At each top corner of a large 3D printer's frame, a part must tie together the top bar, the upright and a sloping brace, and also end the beam's upward travel.

The datum is the centre of the top bar's end, where there is an M5 thread. The bar is 20 mm high. The upright below is 20 mm deep, flush with the bar's end, and has a slot for an M4 nut down its middle. The brace's eye takes an M5 bolt 67 mm ahead of the datum, at the same height, and pulls or pushes with up to 84 N, nearly upright.

A wheel 24 mm across climbs the upright's outer side, its axis 10 mm out from the surface. It must be free to rise until its axis is 60 mm below the datum, and be stopped before 42 mm. The drive pushes it with 115 N. We need 6,000 a year.

All three neighbours meet in one plane, so a flat plate does the job: 3 mm S235 steel, laser-cut and powder coated, without a bend.

A 20 mm high arm reaches forward to the brace. Where it meets the plate's tail, 59 mm from the eye, the brace bends it with 82 x 59 = 4,800 N mm. On a modulus of 200 mm³ that is 24 MPa.

A tail goes down the upright, with a 4.5 mm hole 23 mm below the bar's screw. The two screws together keep the plate from turning under the brace's load.

The tail's lower edge is the stop. It lies 36 mm below the datum. The wheel meets the plate's outer edge 7 mm from its axis, so the axis halts √(12² - 7²) = 9.7 mm lower, at 45.7 mm. That is inside the range asked for, and no separate stop is needed. The corners are rounded to 4 mm.

The model, in build123d:

```python
"""Brace plate."""

import math
from build123d import *

PZ = (0, 0, 1)
CLEAR = {2: 2.4, 3: 3.4, 4: 4.5, 5: 5.5}  # clearance holes
CELL = 20
FOOT_H = 15
BASE_H = 40
BASE_TOP = FOOT_H + BASE_H
UPRIGHT_Y, UPRIGHT_L = 67, 670
TOP_Z = BASE_TOP + UPRIGHT_L + CELL / 2
BRACE_TOP_Y = 0
BRACE_PLATE_T = 3
BRACE_SCREW_Z = 712
BRACE_TAIL_Z = 699


def outline(points, r=0.0, holes=()):
    """A polygon with corners of radius r, less round holes (d, x, y)."""
    turn = sum(a[0] * b[1] - a[1] * b[0] for a, b in zip(points, [*points[1:], points[0]]))
    with BuildSketch() as shape:
        Polygon(*(points if turn > 0 else points[::-1]), align=None)
        if r:
            fillet(shape.vertices(), r)
        for size in {d for d, _, _ in holes}:
            with Locations(*[(x, y) for d, x, y in holes if d == size]):
                Circle(size / 2, mode=Mode.SUBTRACT)
    return shape.sketch


def flange_plane(flange):
    way = (Vector(flange.b) - Vector(flange.a)).normalized()
    return Plane(origin=Vector(flange.a) - way * Vector(flange.a).dot(way), x_dir=way, z_dir=PZ)


def fold(t, base, flanges=()):
    """Sheet of thickness t: the base on z = 0, and its flanges on bends of inner radius t."""
    extrude(base, amount=t, dir=PZ)
    for f in flanges:
        plane = flange_plane(f)
        axis = Axis(plane.origin + Vector(0, 0, 2 * t if f.angle > 0 else -t), plane.x_dir * math.copysign(1, f.angle))
        edge = Face(Wire.make_polygon([(*f.a, 0), (*f.b, 0), (*f.b, t), (*f.a, t)]))
        revolve(edge, axis, abs(f.angle))
        add(extrude(plane * f.sketch, amount=t, dir=PZ, mode=Mode.PRIVATE).rotate(axis, abs(f.angle)))


def brace_plate_blank():
    """About the top bar's end: x toward the rear, y up."""
    nose, tail = BRACE_TOP_Y - UPRIGHT_Y, BRACE_TAIL_Z - TOP_Z
    points = [(nose - 9, -10), (-8, -10), (-8, tail), (10, tail), (10, -6), (36, 0), (36, 10), (nose - 9, 10)]
    return BRACE_PLATE_T, outline(points, 4, [(CLEAR[5], nose, 0), (CLEAR[5], 0, 0), (CLEAR[4], 0, BRACE_SCREW_Z - TOP_Z)]), []


with BuildPart() as plate:
    fold(*brace_plate_blank())

result = plate.part
```
